Fixed clear side of a delivery robot's food cabinet, ahead of the arch's leg; it also carries a door. 2,400 a year, two per robot, mirrored.
- Datum: wheel axis (y rearward) and floor; mm. The pane is upright, its inner face against steel flanges.
- Flanges: M4 threads at y -120, heights 254, 469, 684 and 899. The screws have 9 mm nylon washers under their heads.
- Door: two hinges with their pin line at y -154. M3 screws at y -141.5, heights 338, 378, 818 and 858, clamp over 60 mm of height at each hinge.
- Load: 50 N at mid-height on the open door's free edge, 206 from the pin.
- Leg: its front face leans from y -69 at height 244 to 69 at 895. From 900 up, the arch's shoulder cuts in at about 45 degrees.
- The base's top is at 243.
- Wiped with mild detergent; indoor temperature swings of 30 K.

It must be clear, light and flat, so I laser-cut it from cast acrylic, which leaves clean edges without polishing.

The door sets the thickness. 50 N at 206 mm bends the pane along two hinge heights of 60 mm: at 4 mm that is 10,300 / 320 = 32 MPa, against a strength of about 70.

Acrylic grows about 1.4 mm over the 645 mm between the outer flange screws in a 30 K swing. The holes for the M4 screws are therefore 6.6 mm, so that the pane can move instead of cracking.

The rear edge follows the leg's lean and stops 2 mm short of it, and the top corner is cut off under the shoulder. Corners have a 3 mm radius. A flat pane turned over fits the opposite side.

CAD program (FreeCAD, mm):

```python
"""Side pane, drawn lying flat: x is the brief's y, y is the height above the floor, and z runs through the thickness."""

import math
import FreeCAD as App
import Part
from FreeCAD import Vector

M3_CLEAR = 3.4
M6_CLEAR = 6.6
LEAN, ARCH_Y, ARCH_Z = 12, -42, 200
LINER_HALF = 36
TRAY_Z = 270
TRAY_PITCH = 215
LEVELS = [TRAY_Z + k * TRAY_PITCH for k in range(4)]  # three trays and the lid
CARRIER_BOLT_DROP = 16
PANE_T = 4
PANE_Z = 244
PANE_TOP = 934
PANE_BOLT_Y = (-120, 160)
PANE_GAP = 2  # the pane ends this far short of the leg, measured square to the leg's face
PANE_CORNER = 3
PANE_CHAMFER = (895, 45)  # the panes' top corners clear the arch's shoulders from this height, over this length
DOOR_Z = 262
DOOR_MID = (DOOR_Z + PANE_TOP) / 2
HINGE_Y, HINGE_SPAN, HINGE_GAP = -154, 480, 2
HINGE_HOLES = (12.5, 20)


def rounded(points, r, t):
    """A polygon plate with a radius at each corner."""
    corners = [Vector(x, y, 0) for x, y in points]
    plate = Part.Face(Part.makePolygon(corners + corners[:1])).extrude(Vector(0, 0, t))
    return plate.makeFillet(r, [e for e in plate.Edges if e.BoundBox.ZLength > t / 2])


def drilled(plate, points, d):
    """Round holes through the plate."""
    return plate.cut([Part.makeCylinder(d / 2, PANE_T + 2, Vector(x, y, -1)) for x, y in points])


def hinge_holes(side):
    """Holes of the leaves on one side of the pin, as y and height from the doors' middle."""
    return [(HINGE_Y + side * HINGE_HOLES[0], i * HINGE_SPAN / 2 + j * HINGE_HOLES[1]) for i in (-1, 1) for j in (-1, 1)]


def leg_edge(z, side):
    """Where a pane ends beside the leg at this height; side -1 is the front."""
    return ARCH_Y + (z - ARCH_Z) * math.tan(math.radians(LEAN)) + side * (LINER_HALF + PANE_GAP) / math.cos(math.radians(LEAN))


front, (knee, cut) = HINGE_Y + HINGE_GAP / 2, PANE_CHAMFER
pane = rounded([(front, PANE_Z), (leg_edge(PANE_Z, -1), PANE_Z), (leg_edge(knee, -1), knee), (leg_edge(knee, -1) - cut, PANE_TOP), (front, PANE_TOP)], PANE_CORNER, PANE_T)
pane = drilled(pane, [(y, DOOR_MID + z) for y, z in hinge_holes(1)], M3_CLEAR)
pane = drilled(pane, [(PANE_BOLT_Y[0], z - CARRIER_BOLT_DROP) for z in LEVELS], M6_CLEAR)

result = pane
Part.show(result)
```
